In a sealant gun a 3 mm needle passes from the sealant chamber into an air cylinder. Each side has its own lip seal, 3 x 9 x 5. The part between them must hold both seals in place and let leakage out before it reaches the other side.

Measure from the top of the lower seal. The brass gun body has a bore of 9 up to 5.9, then 12 up to its end at 17. There a brass plate, 4 thick with a 3.1 hole, is held down over the end. The body has a 2.5 weep hole at 2.5. Air must not find its way down the outside to that hole.

Sealant pushes the lower seal up with as much as 160 bar; air is at 0.8 MPa at most. The needle slides 4 mm for every bead. One per gun, 60 a year.

Sealant at 160 bar on the lower seal pushes with 56.5 mm² x 16 = 905 N, and this part has to pass that to the plate. It is a stepped sleeve, 17 long, turned from C360 brass, which cuts cleanly at this size and runs well beside a steel needle.

The foot is 8.9 in diameter and backs the lower seal. The head is 11.9 and starts at 6.0, 0.1 above the body's step, so the foot reaches the lower seal before the head can land on the step. The thrust goes up, away from the step and to the plate. A 9 bore, 5 deep, in the head's top takes the air seal; the rim round it bears on the plate with 905 / 48 = 19 MPa.

A waist of 7, from 1 to 4, faces the body's weep hole at any angle, so the part needs no alignment. One 2 mm cross hole joins it to the 3.1 needle bore. That is the weakest section: 905 / 27 = 34 MPa.

A groove in the head, 2 wide on a 9.5 root, holds a 1.5 O-ring that stops air passing outside.

The model, in build123d:

```python
"""Lantern. Backs the sealant's seal and bears on the seal plate with its rim, inside which lies the air's seal. What passes either seal leaves by the weep hole."""

from build123d import *

GUN_L = 145
GUN_NOSE = 12
GUN_SEAL = (9, 5)
LANTERN_L = 12
LANTERN_WAIST = (7, 3)
LANTERN_WEEP_D = 2
LANTERN_HEAD, LANTERN_PLAY = (12, 11), 0.1  # its bore in the body and its length; its play on that bore and on its floor
LANTERN_RING, LANTERN_GROOVE = (9.5, 1.5), (8, 10)  # O-ring round the head; its groove, from and to
NEEDLE_D = 3
WAY = {"+X": (1, 0, 0), "-X": (-1, 0, 0), "+Y": (0, 1, 0), "-Y": (0, -1, 0), "+Z": (0, 0, 1), "-Z": (0, 0, -1)}
DOWN = (Align.CENTER, Align.CENTER, Align.MAX)
CUT = Mode.SUBTRACT


def frame(origin, x, z):
    return Plane(origin, x_dir=WAY.get(x, x), z_dir=WAY.get(z, z)).location


def on(face, level, points=((0, 0),)):
    """Places on a face that looks along an axis; a point gives the other two coordinates in the order x, y, z."""
    k = "XYZ".index(face[1])
    return [frame((*p[:k], level, *p[k:]), "+Y" if k == 0 else "+X", face) for p in points]


def holes(places, d, depth):
    with Locations(*places):
        Cylinder(d / 2, depth, align=DOWN, mode=CUT)


def turned(profile, mode=Mode.ADD):
    """Revolves (diameter, z) corners about z."""
    return revolve(Face(Wire.make_polygon([(d / 2, 0, z) for d, z in profile])), Axis.Z, mode=mode)


GUN_TOP = GUN_L + GUN_NOSE
LANTERN_Z = GUN_TOP - GUN_SEAL[1] - LANTERN_L
WEEP_Z = 2.5
LANTERN_TOP = GUN_TOP - LANTERN_Z
LANTERN_NECK = LANTERN_TOP - LANTERN_HEAD[1]
LANTERN_WEEP = on("-X", -GUN_SEAL[0] / 2, [(0, WEEP_Z)])[0]

d, head_d, bore, (waist, width) = GUN_SEAL[0] - LANTERN_PLAY, LANTERN_HEAD[0] - LANTERN_PLAY, NEEDLE_D + 0.1, LANTERN_WAIST
low, high, root, (groove_low, groove_high) = WEEP_Z - width / 2, WEEP_Z + width / 2, LANTERN_RING[0], LANTERN_GROOVE
with BuildPart() as p:
    turned([(bore, 0), (d, 0), (d, low), (waist, low), (waist, high), (d, high), (d, LANTERN_NECK), (head_d, LANTERN_NECK),
            (head_d, groove_low), (root, groove_low), (root, groove_high), (head_d, groove_high), (head_d, LANTERN_TOP), (GUN_SEAL[0], LANTERN_TOP), (GUN_SEAL[0], LANTERN_L), (bore, LANTERN_L)])
    holes([LANTERN_WEEP], LANTERN_WEEP_D, GUN_SEAL[0] / 2)

result = p.part
```
